We need the lengthwise members for the sides of a welded machine base. Each sits between two corner posts, 60 mm square, whose facing sides are 1,630 mm apart. Measured from mid-length, cross members 60 mm square butt against the inner face of the upper pair at -425, 0 and +425 mm, and a 60 mm post meets the rail at 0.

On one side of the machine a cabinet with a 2 mm sheet wall is pulled flat against the outer face by M6 bolts, on the rail's centreline at -760 and +760 mm. The bolts go in from inside the cabinet after the base is welded and painted, when nobody can reach behind the rail's face. Allow for 900 N downward anywhere along the length. Four rails a machine, 240 a year.

The posts and cross members are 60 mm square, so a 60 x 60 x 3 mild steel tube meets them flush and welds all round. It is sawn to 1,630 mm with square ends.

With 900 N at mid-length and the ends taken as free to turn, the moment is 900 x 1,630 / 4 = 367 N m. The section modulus is about 12,000 mm³, so the stress is 31 MPa, far below the 235 MPa yield.

A 3 mm wall is thin for an M6 thread that is used again at every cabinet removal, and a loose nut cannot be held inside. I drill 9 mm holes at ±760 mm for blind rivet nuts. Each hole has a spot face 10 mm wide and 0.6 mm deep, which sinks the nut's reduced head so that the cabinet wall lies flat. The holes are in one face only. All four rails are the same piece, so the frame jig cannot receive a wrong one, but a square tube also fits with its holes turned in, up or down. On the cabinet side they must face out, so there the jig has a pull-out pin for one hole of each rail.

The part in build123d (millimetres):

```python
"""Side rail."""

from functools import cache
from build123d import *

DEPTH = 1750
TUBE, TUBE_WALL, TUBE_R = 60, 3, 4
CABINET_BOLT_Y = 760
RIVET_NUT_D = 9
RIVET_NUT_HEAD = (10, 0.6)
UP = (0, 0, 1)
LEFT = (-1, 0, 0)
CUT = Mode.SUBTRACT
ON_BASE = (Align.CENTER, Align.CENTER, Align.MIN)


def at(spot, z_dir=UP, x_dir=None):
    return Location(Plane(origin=spot, x_dir=x_dir, z_dir=z_dir))


def both(half):
    return -half, half


def pins(d, spots, way, length, mode=Mode.ADD):
    with Locations(*[at(spot, way) for spot in spots]):
        Cylinder(d / 2, length, align=ON_BASE, mode=mode)


def holes(d, spots, way, depth):
    pins(d, spots, way, depth, CUT)


def prism(sketch, plane, span, mode=Mode.ADD):
    """A sketch on a plane, extruded from span[0] to span[1] along its normal."""
    extrude(plane.offset(min(span)) * sketch, abs(span[1] - span[0]), dir=plane.z_dir, mode=mode)


def outline(*corners):
    """A polygon; a corner with a third number is rounded to that radius."""
    with BuildSketch() as sketch:
        area = sum(a[0] * b[1] - b[0] * a[1] for a, b in zip(corners, corners[1:] + corners[:1]))
        Polygon(*[c[:2] for c in (corners if area > 0 else corners[::-1])], align=None)
        for radius in {c[2] for c in corners if len(c) > 2}:
            fillet([sketch.vertices().sort_by_distance((*c[:2], 0))[0] for c in corners if c[2:] == (radius,)], radius)
    return sketch.sketch


def plate(width, height, radius, centre=(0, 0)):
    (x0, x1), (y0, y1) = [(c - s / 2, c + s / 2) for c, s in zip(centre, (width, height))]
    return outline((x0, y0, radius), (x1, y0, radius), (x1, y1, radius), (x0, y1, radius))


ACROSS = Plane.XZ  # sketch in x and z; spans run toward -y


def rivet_nut_holes(spots, way):
    holes(RIVET_NUT_D, spots, way, TUBE_WALL)
    holes(RIVET_NUT_HEAD[0], spots, way, RIVET_NUT_HEAD[1])


def tube(plane, span):
    prism(plate(TUBE, TUBE, TUBE_R), plane, span)
    prism(plate(TUBE - 2 * TUBE_WALL, TUBE - 2 * TUBE_WALL, TUBE_R - TUBE_WALL), plane, span, CUT)


@cache
def make_side_rail():
    with BuildPart() as rail:
        tube(ACROSS, both(DEPTH / 2 - TUBE))
        rivet_nut_holes([(TUBE / 2, y, 0) for y in both(CABINET_BOLT_Y)], LEFT)
    return rail.part


result = make_side_rail()
```
